Each link of our expanding band has a part that draws out when the band is pulled. It joins the link to the one before it. Eight go in each bracelet, 160,000 a year.

Distances s run along a bow of 50 mm radius from the link's middle, in mm. The previous link's pin, 1.55 across, is at s = -9.4, and your part turns on it. This link's own 1.55 pin at s = -6.9 must pass through it. A spring, 1.4 outside, pushes from that pin toward +s, against your part's far end. The next link's loop begins at s = 5.75.

Two side plates, 0.3 thick, have their inner faces 2.1 apart. Each has a track 1.25 wide, from s = 0.84 to 5.45. Over each plate lies a hollow limb, with 0.5 free above the track. Lips below the plates narrow the gap to 1.6, except for the middle 1.9 of the height. Travel toward -s must be at least 4, with a firm stop that bears 30 N. It is worn on skin.

One closed loop can do all of this: turn on the previous pin, straddle the link's own pin and house the spring. I bend it from brass strip, 0.3 mm thick and 1.5 mm wide, which leaves 0.05 mm beside each lip. Inside it is 1.7 mm high, enough for the 1.55 mm pins and the 1.4 mm spring.

At the far end a stud on each edge runs in the side plate's track. The studs are 1.15 mm wide and meet the track's ends after 4.2 mm. Each has a wider foot, which stops 0.05 mm short of the plate. At 30 N a stud carries 15 N on 0.31 mm², or 48 MPa in shear. Bending is worse: the middle of the plate lies 0.2 mm beyond the foot, and 3 N mm on a section modulus of 0.0117 mm³ gives 256 MPa. The strip must therefore be half-hard C260, which yields at about 360 MPa; in soft strip the studs would bend.

At 160,000 a year the strip is blanked with its studs and wrapped round a bowed mandrel on a multi-slide. The seam is welded on the wrist side, and the loop is gilded.

CAD program (CadQuery, mm):

```python
"""Slide. A bowed loop of strip, with its welded seam on the wrist side."""

from math import cos, radians, sin
import cadquery as cq

SHEET = 0.3  # thickness of the strip
BOW_R, PITCH, PIN_S, TAIL_S = 50, 16.3, 6.9, 4.3
FOLD_S = PIN_S - PITCH
LIMB_W = 2.8
LIP = 0.25  # along both sides a limb's rim is rolled so far in under its side plate
SLIDE_W, LOOP_R = 1.5, 0.85
STUD_ANGLE = 60
STUD_H = 0.7
STUD_FOOT_ANGLE = 100


def bow(s, x=0, y=0):
    """The point (x, y) in the frame of the place s along a link's bow."""
    a = s / BOW_R
    return (
        (BOW_R - y) * sin(a) + x * cos(a),
        BOW_R - (BOW_R - y) * cos(a) + x * sin(a),
    )


def bow_slot(r, height):
    """A bowed slot with ends of radius r, extruded by height to both sides."""
    mid_s = (FOLD_S + TAIL_S) / 2
    return (
        cq.Workplane("XY")
        .moveTo(*bow(FOLD_S, 0, -r))
        .threePointArc(bow(mid_s, 0, -r), bow(TAIL_S, 0, -r))
        .threePointArc(bow(TAIL_S, r, 0), bow(TAIL_S, 0, r))
        .threePointArc(bow(mid_s, 0, r), bow(FOLD_S, 0, r))
        .threePointArc(bow(FOLD_S, -r, 0), bow(FOLD_S, 0, -r))
        .close()
        .extrude(height, both=True)
    )


def loop(height):
    return bow_slot(LOOP_R + SHEET, height).cut(bow_slot(LOOP_R, height))


slide = loop(SLIDE_W / 2)
for angle, height in ((STUD_FOOT_ANGLE, LIP), (STUD_ANGLE, STUD_H)):  # two studs at the tail, each on a wider foot
    x, y = LIMB_W * cos(radians(angle / 2)), LIMB_W * sin(radians(angle / 2))
    wedge = (
        cq.Workplane("XY")
        .polyline([bow(TAIL_S), bow(TAIL_S, x, -y), bow(TAIL_S, x, y)])
        .close()
        .extrude(SLIDE_W / 2 + height, both=True)
    )
    slide = slide.union(loop(SLIDE_W / 2 + height).intersect(wedge))

result = slide
```
